- Holds a 100 W servo motor under the head of a wafer robot, and lets its belt be tensioned.
- Datum: the column's axis; z 0 at the lower ends of three posts, against which the part is clamped from below.
- Posts: 8 mm round, M4 thread, at (10, -8), (40, -31) and (55, 44).
- Motor: hangs below, shaft up, at (49.2, 3.1). Flange 40 mm square and 5 mm thick, 30 mm pilot, four M4 x 10 screws from below on a 46 mm circle at 45°. It is 82 mm long and weighs 0.48 kg.
- Belt: runs above, at -43° to x. The motor must shift 3 mm along it. At 0.34 N m the 11.5 mm radius pulley pulls 30 N.
- Room: a sand-cast bore of 77 mm radius; a cable pan's lid at z -89. The second arm's motor hangs diametrically opposite.
- Enclosed, 15 to 40 °C.
- Two per robot, 600 a year.

Belt pull and motor weight are small, so the height decides the thickness. From the posts to the lid there are 89 mm, and the motor takes 82. A 5 mm plate leaves 2 mm under the motor; 7 mm would put it on the lid. The motor's 10 mm screws pass its 5 mm flange and use the plate's full 5 mm as thread.

The outline is a band drawn tightly round the three posts and the two outer motor screws, with 5.5 mm radii, and trimmed at the far post to 75 mm from the axis. There it lies 2 mm inside the cast bore, and it stays 7.3 mm on its own side of the axis. Slid 1.5 mm either way for the belt, it keeps at least 1.7 mm and 5.8 mm. A sand-cast wall can stray by about 1 mm. The untrimmed band would reach 75.9 mm and, slid outward, keep only 0.8 mm, so it could catch on the wall when the head is lowered. The trim leaves 2.1 mm of metal beside the slot.

The three post holes are slots of 4.5 x 7.5 mm, all at -43°. The whole plate slides 3 mm along the belt and stays parallel.

It is laser-cut from 6061-T6. The 30 mm pilot bore, the slots and the threads are machined, because they place the motor. Turned by 180°, the same plate serves the second arm.

The model, in OpenSCAD:

```openscad
// Arm motor plate. Here z 0 is its underside; its top, at z 5, lies against the posts.

$fn = 96;
eps = 0.01;

CLEAR_4 = 4.5;
EDGE = 0.5;
TENSION = 3;  // length over which a motor is shifted to tension its belt
MOTOR_PLATE_T = 5;
SHOULDER_Y = 49;
ARM_POSTS = [[10, -8], [40, -31], [55, 44]];  // the right arm's motor plate; the left one's stand opposite
ARM_MOTOR_ANGLE = -43;
SMALL_MOTOR_BOLTS = 46;
SMALL_MOTOR_SCREW = 4;
SMALL_MOTOR_PILOT = 30;
BELT_PITCH = 3;
SMALL_TEETH = 36;
MOTOR_TEETH = 24;
REACH_BELT = 75;
POST_R = 5.5;
TRIM_R = 75;  // from the column's axis; its sand-cast bore has a radius of 77, and can stray by 1

function swung(x, y, angle) =
    [x * cos(angle) - y * sin(angle), x * sin(angle) + y * cos(angle)];

function bolt_circle(d, count, start = 0) =
    [for (k = [0 : count - 1]) swung(d / 2, 0, start + 360 * k / count)];

function pitch_r(teeth) = teeth * BELT_PITCH / (2 * PI);

// The length of a belt round two wheels whose centres are c apart.
function loop(c, r, r2) =
    2 * sqrt(c * c - (r - r2) * (r - r2))
    + PI * (r + r2)
    + 2 * (r - r2) * asin((r - r2) / c) * PI / 180;

// The centre distance, between slack and tight, at which a belt of so many teeth is taut.
function taut(r, r2, teeth, slack, tight, steps = 40) =
    let (middle = (slack + tight) / 2)
    steps == 0 ? middle
    : loop(middle, r, r2) < teeth * BELT_PITCH
        ? taut(r, r2, teeth, middle, tight, steps - 1)
        : taut(r, r2, teeth, slack, middle, steps - 1);

REACH = taut(pitch_r(SMALL_TEETH), pitch_r(MOTOR_TEETH), REACH_BELT, 40, 200);
ARM_MOTOR_AT = [0, SHOULDER_Y] + swung(REACH, 0, ARM_MOTOR_ANGLE);
MOTOR_BOLTS = [for (p = bolt_circle(SMALL_MOTOR_BOLTS, 4, 45)) ARM_MOTOR_AT + p];

module drill(d, depth, mouths) {
    for (p = mouths)
        translate([p[0], p[1], -eps])
            cylinder(d = d, h = depth + 2 * eps);
}

// A reamed or bored hole, with its lead-in.
module bore(d, depth, mouths) {
    drill(d, depth, mouths);
    for (p = mouths)
        translate([p[0], p[1], -eps])
            cylinder(r1 = d / 2 + EDGE + eps, r2 = d / 2, h = EDGE + eps);
}

// What a band round equal wheels encloses.
module band(centres, r) {
    hull()
        for (p = centres)
            translate(p) circle(r);
}

module slots(length, width, centres, angle = 0) {
    for (p = centres)
        translate(p) rotate(angle)
            hull()
                for (side = [-1, 1])
                    translate([side * (length - width) / 2, 0]) circle(d = width);
}

module motor_plate(motor, posts, belt_angle) {
    difference() {
        linear_extrude(MOTOR_PLATE_T) children();
        bore(SMALL_MOTOR_PILOT, MOTOR_PLATE_T, [motor]);
        drill(SMALL_MOTOR_SCREW, MOTOR_PLATE_T, MOTOR_BOLTS);
        translate([0, 0, -eps])
            linear_extrude(MOTOR_PLATE_T + 2 * eps)
                slots(CLEAR_4 + TENSION, CLEAR_4, posts, belt_angle);
    }
}

outer = [for (p = MOTOR_BOLTS) if (p[0] > ARM_MOTOR_AT[0]) p];

motor_plate(ARM_MOTOR_AT, ARM_POSTS, ARM_MOTOR_ANGLE)
    intersection() {
        band(concat(ARM_POSTS, outer), POST_R);
        circle(r = TRIM_R);  // trims the far post's corner
    }
```
